This part closes the outer end of a robot's wrist joint and is the first thing taken off for service.
- It sits on three standoffs with M3 threads, 7.5 mm deep, on a 64 mm circle. Their tops are the datum.
- Around them lies a soft sealing ring, 50 to 78.8 mm across. It stands 0.3 mm above the datum before it is squeezed.
- The screws are M3 × 8 with 5.5 mm heads, 3 mm high. They must be reached from above and not stand out.
- Nothing inside the joint rises above the datum.
- The joint moves beside people, so the outside needs soft edges. Total height above the datum at most 10 mm.
- A flat place is wanted for a badge about 40 mm square.
- IP54. 1,500 a year.

The lid is a shallow shell, made by the thousand, with an outside that people touch. I mould it in PC-ABS and paint it. It is 78.8 mm across, to match the sealing ring, and 8.9 mm high. A 5.5 mm radius runs round the top edge. The notches cut through it and would leave sharp edges where people touch the lid, so each edge where a notch meets the top or the side has a 1 mm radius.

The wall is 2 mm. Three notches, 7.5 mm wide and open to the side, lead down to the screws. Their floors are 2.5 mm thick and rest on the standoffs, so tightening stops there and the ring is always squeezed by 0.3 mm. The 3 mm heads end 3.4 mm below the top, and 5.5 mm of each screw is left for the thread.

The notches widen upward by 2° a side, so they release from the mould. A 0.5 mm radius round each floor lets the outer radius run on without a crease, and leaves a flat 6.5 mm wide for the 5.5 mm head. Inside, the shell follows them with walls of about 1.5 mm. The badge gets a 40 mm square panel, 0.4 mm deep, which leaves 1.6 mm of wall below it.

CAD program (CadQuery, mm):

```python
"""Small cap lid, drawn where it sits in the joint: the standoffs' tops, the brief's datum, lie at z = 61.6, and +Z points out of the joint."""

from math import cos, hypot, radians, tan
import cadquery as cq

r, rim_z, lid_top_z, lid_edge, panel, pillar_r = 40, 28, 70.5, 5.5, 40, 32
cap_t = 2
ledge_z = (-20, -11)
pillars = (55, 16)
SLANT = 25  # of the seam between housing and cap
PILLAR_START = 60
GASKET_T, LIGHT_T, SQUEEZE, LIGHT_SQUEEZE = 2, 3, 0.6, 0.3  # closed-cell foam; soft silicone
CAP_DRAFT = 0.7
NOTCH, NOTCH_FLOOR, PANEL_DEPTH = 7.5, 2.5, 0.4  # screw notches and badge panel of the lid
NOTCH_EDGE, NOTCH_ROOT = 1, 0.5  # radii where a notch meets the lid's outside, and round its floor
BOARD_T = 1.6
CLEAR = {3: 3.4}

board_z = ledge_z[1] + pillars[0]
lid_z = board_z + BOARD_T + pillars[1]
light_z = lid_z - LIGHT_T + LIGHT_SQUEEZE
cap_rim_z = rim_z + (GASKET_T - SQUEEZE) / cos(radians(SLANT))
cap_low_z = cap_rim_z - r * tan(radians(SLANT))
lid_r = round(r - (light_z - cap_low_z) * tan(radians(CAP_DRAFT)), 1)
floor = lid_z + NOTCH_FLOOR


def up(z):
    return cq.Workplane("XY", origin=(0, 0, z))


def lid_body(wall=0):
    cone = cq.Solid.makeCone(
        lid_r - wall, lid_r - wall - 0.2, lid_top_z - lid_z - wall, pnt=cq.Vector(0, 0, lid_z)
    )
    return (
        cq.Workplane(obj=cone)
        .rotate((0, 0, 0), (0, 0, 1), 20)
        .edges(">Z")
        .fillet(lid_edge - wall)
    )


def lid_notches(width, z, taper, root=0):
    notches = (
        up(z)
        .polarArray(pillar_r + 6, PILLAR_START, 360, 3)
        .slot2D(12 + width, width)
        .extrude(12, taper=taper)
    )
    if root:
        notches = notches.faces("<Z").edges().fillet(root)
    return notches


def is_sill(edge):
    middle = edge.positionAt(0.5)
    return abs(middle.z - floor) < 0.01 and hypot(middle.x, middle.y) > lid_r - 0.2


def lid_outside():
    badge = (
        up(lid_top_z)
        .placeSketch(cq.Sketch().rect(panel, panel).vertices().fillet(1))
        .extrude(-PANEL_DEPTH, taper=30)
    )
    return (
        lid_body()
        .cut(lid_notches(NOTCH, floor, -2, NOTCH_ROOT))
        # from each floor's outer edge, the radius runs on by itself up the side and round the notch
        .edges()
        .filter(is_sill)
        .fillet(NOTCH_EDGE)
        .cut(badge)
    )


def lid_room():
    return lid_body(cap_t).cut(lid_notches(NOTCH + 2 * cap_t - 1, lid_z - 1, -2))


holes = (
    up(lid_z)
    .polarArray(pillar_r, PILLAR_START, 360, 3)
    .circle(CLEAR[3] / 2)
    .extrude(NOTCH_FLOOR)
)

result = lid_outside().cut(lid_room()).cut(holes)
```
